- Seals the joint between a cabinet's cable opening and the removable plate that covers it, at the roof and at the floor.
- All positions are from the opening's centre. The opening is 340 x 134 mm with 6 mm corners; the plate is 377 x 172 with 8 mm corners.
- Ten rivet nuts stand in the joint, with heads 9 across and 1.5 high. They sit at x ±50 and ±150, y ±79, and at x ±181, y 0.
- The plate is screwed down until it rests on those heads, so the joint is 1.5 high.
- It keeps coarse dust out of the cabinet, in a dry plant room at up to 40 °C, and must survive the plate being taken off for drilling.
- Needed: 6,000 a year.

The nuts' heads fix the joint at 1.5 mm, so the thickness sets the squeeze. I take 2 mm closed-cell foam, which is pressed by 0.5, or 25%, however hard the screws are tightened. It is cut in one piece on a steel-rule die, so the ring has no joint that could leak.

The outline is 375 x 170, 1 mm inside the plate's edge all round, and the opening matches the cabinet's. The foam must not lie on the nuts' heads, or it would hold the plate off them. Each head therefore gets a notch 10 wide, 0.5 clear all round. The notches are open to the outside: closed holes would leave strips only 1 to 1.5 mm wide there, which would tear. Inside the notches an unbroken band remains, 7 wide along the long sides and 6 at the ends, and this does the sealing.

CAD program (OpenSCAD, mm):

```openscad
// Gland gasket. Notched round the rivet nuts.

$fn = 96;

GLAND_W = 377;
GLAND_D = 172;
GLAND_R = 8;
GLAND_OPENING = [340, 134];
GLAND_OPENING_R = 6;
GLAND_SCREWS = concat(
    [for (x = [-150, -50, 50, 150], s = [-1, 1]) [x, s * 79]],
    [[-181, 0], [181, 0]]
);
GLAND_GASKET_T = 2;
RIVET_NUT_HEAD = 9;

notch = RIVET_NUT_HEAD + 1;

module rounded_rect(size, r) {
    offset(r = r)
        square([size[0] - 2 * r, size[1] - 2 * r], center = true);
}

// Slot from a screw out through the nearest edge
module edge_notch(screw) {
    outward = screw[1] == 0 ? [sign(screw[0]), 0] : [0, sign(screw[1])];
    hull()
        for (d = [0, notch])
            translate(screw + d * outward)
                circle(d = notch);
}

linear_extrude(height = GLAND_GASKET_T)
    difference() {
        rounded_rect([GLAND_W - 2, GLAND_D - 2], GLAND_R - 1);
        rounded_rect(GLAND_OPENING, GLAND_OPENING_R);
        for (screw = GLAND_SCREWS)
            edge_notch(screw);
    }
```
